Crews must be able to tell a loadbreak plug's voltage class by colour from a stick's length, against black rubber. Please design the marker.

It goes round a rubber collar whose surface tapers from 67.6 mm diameter at a step (zero) to 67.0 mm at 21.2 mm. The step behind it stands up to 75.5 mm, and a connector's cuff slides over that, so the marker must stay below it. A yellow indicator begins at 21.2 mm and must not be covered or confused with this part.

It has to stay put in wet vaults, yet come off by hand, without tools, when a plug is re-marked. No load beyond handling. Volume is 20,000 a year.

An elastic band needs no fastener and comes off by hand, so this is a plain ring of white TPE, injection moulded.

Its bore is 66 mm at the step and 65.6 at the front. On the collar it stretches by about 2.5%, enough to grip, and the step sets its place. The bore's taper is also the draft by which it leaves the core.

It is 72 mm across as moulded. Stretched, it gains about 1.5 mm and still lies below the 75.5 mm step, clear of the cuff. A width of 11.4 mm makes a broad white stripe and leaves 9.8 mm of black before the yellow indicator, so the two colours read separately.

The outside is slightly crowned: the mould parts at the middle, and both halves draw away from it. The outer edges are rounded to 1 mm.

CAD program (build123d, mm):

```python
"""Rating band. Removable band that marks the 8.3 / 14.4 kV loadbreak rating."""

from math import radians, tan
from build123d import *

DRAFT = 2 * tan(radians(1))
BAND_D, BAND_L, BAND_R = 72, 11.4, 1
BAND_BORE = 66  # as moulded; it is stretched onto the collar


def half_section(*corners):
    """A sketch to revolve about Z, through corners (diameter, z) or (diameter, z, fillet radius)."""
    with BuildSketch(Plane.XZ) as section:
        Polygon(*[(d / 2, z) for d, z, *_ in corners], align=None)
        for d, z, radius in (c for c in corners if len(c) == 3):
            fillet(section.vertices().sort_by_distance((d / 2, z))[0], radius)
    return section.sketch


edge_d, mouth_d = BAND_D - DRAFT * BAND_L / 2, BAND_BORE - DRAFT * BAND_L
with BuildPart() as band:
    revolve(half_section((BAND_BORE, 0), (edge_d, 0, BAND_R), (BAND_D, BAND_L / 2), (edge_d, BAND_L, BAND_R), (mouth_d, BAND_L)), Axis.Z)

result = band.part
```
